- Front and back wall of a 300 mm cube box that carries a robot arm's table. Two per stand, 4 a year.
- Datum: middle of the outer face, x across, y up.
- Lid and floor lie on the wall's edges at y = ±144. Each has a 269.6 mm square block inside the box, and holes for M5 countersunk screws at x = ±100, 7.5 mm behind the outer face.
- Two side walls, 270 mm long, stand between front and back.
- A connector shelf's leg, 76 × 50 × 3 mm, is held by M5 screws at (58, −58) and (110, −58). It bears 3 mm behind the outer face.
- A hand must reach in to take a motor with a 42 mm flange out of the lid's middle.
- The four walls together carry about 300 N and an 80 N·m tilt.
- Indoors; the joints between the pieces must conduct, for earthing.

The side walls and the lid's block leave 15 mm for this wall, so it is milled from 6061 plate, 300 × 288 × 15 mm. The load is small for that section; access and screw threads decide the shape.

- A 146 mm port in the middle lets a hand through to the motor.
- A pocket 248 mm square and 3 mm deep gives the shelf its seat and removes about 0.35 kg.
- The pocket leaves a border 20 mm high at top and bottom. The M5 holes run 14.4 mm into those edges, so they stay in full thickness.
- The shelf's two M5 threads go through the remaining 12 mm. The nearer one keeps about 6.5 mm of metal to the port.
- Four 20 mm holes in the corners and one 10 mm hole complete the face.

The outer upright edges have 3 mm chamfers. A chromate coat protects the wall and still conducts at the screwed joints.

The part in build123d (millimetres):

```python
"""Box front. The outer face is z = 0, and y is up. The side walls stand between the front and the back."""

from collections import namedtuple
from build123d import *

DOWN = (Align.CENTER, Align.CENTER, Align.MAX)
Metric = namedtuple("Metric", "pitch core clear head key")  # ISO 261 coarse threads, ISO 273 holes, ISO 4762 heads
M = {1.6: Metric(0.35, 1.25, 1.8, 3, 1.5), 2: Metric(0.4, 1.6, 2.4, 3.8, 1.5), 2.5: Metric(0.45, 2.05, 2.9, 4.5, 2),
     3: Metric(0.5, 2.5, 3.4, 5.5, 2.5), 4: Metric(0.7, 3.3, 4.5, 7, 3), 5: Metric(0.8, 4.2, 5.5, 8.5, 4),
     8: Metric(1.25, 6.8, 9, 13, 6)}
RUN_OUT = 3  # pitches that a blind hole is drilled beyond its thread
BOX, BOX_WALL, BOX_CORNER = 300, 15, 3  # a cube
END_RIM = 6
END_PITCH = 200
WALL_H, WALL_THREAD = BOX - 2 * END_RIM, 12
PANEL, PANEL_R, PANEL_DEPTH = 248, 12, 3
PORT_D, SIDE_PORT_D, SIDE_PORT_AT, PEEP_D, PEEP_AT = 146, 20, 94, 10, (-52, 86)
BRACE_SCREWS = (-40, -260)
SHELF_AT = (84, 120)
SHELF_SCREWS = [(-26, -28), (26, -28)]


def sink(d, depth):
    """A hole that goes down from each current location."""
    Cylinder(d / 2, depth, align=DOWN, mode=Mode.SUBTRACT)


def tapped(d, depth):
    """A blind thread, with the core hole that runs on beyond it."""
    sink(d, depth)
    sink(M[d].core, depth + RUN_OUT * M[d].pitch)


def radial(r, z, angle=0):
    """A place on a round face, with its z pointing outward."""
    return Rot(0, 0, angle) * Pos(r, 0, z) * Rot(0, 90, 0)


def wall_threads():
    return [radial(WALL_H / 2, -BOX_WALL / 2, edge) * Pos(0, side * END_PITCH / 2) for edge in (90, -90) for side in (-1, 1)]


def shelf_threads():
    return [Pos(SHELF_AT[0] + x, SHELF_AT[1] - BOX / 2 + y, -PANEL_DEPTH) for x, y in SHELF_SCREWS]


front = True

with BuildPart() as wall:
    Box(BOX if front else BOX - 2 * BOX_WALL, WALL_H, BOX_WALL, align=DOWN)
    if front:
        chamfer(wall.edges().filter_by(Axis.Y).group_by(Axis.Z)[-1], BOX_CORNER)
        with BuildSketch():
            RectangleRounded(PANEL, PANEL, PANEL_R)
        extrude(amount=-PANEL_DEPTH, mode=Mode.SUBTRACT)
        with GridLocations(2 * SIDE_PORT_AT, 2 * SIDE_PORT_AT, 2, 2):
            Hole(SIDE_PORT_D / 2)
        with Locations(PEEP_AT):
            Hole(PEEP_D / 2)
        with Locations(*shelf_threads()):
            Hole(5 / 2)
    else:
        with Locations(*[(0, BOX / 2 + z) for z in BRACE_SCREWS]):
            Hole(M[8].clear / 2)
    Hole(PORT_D / 2)
    with Locations(*wall_threads()):
        tapped(5, WALL_THREAD)

result = wall.part
```
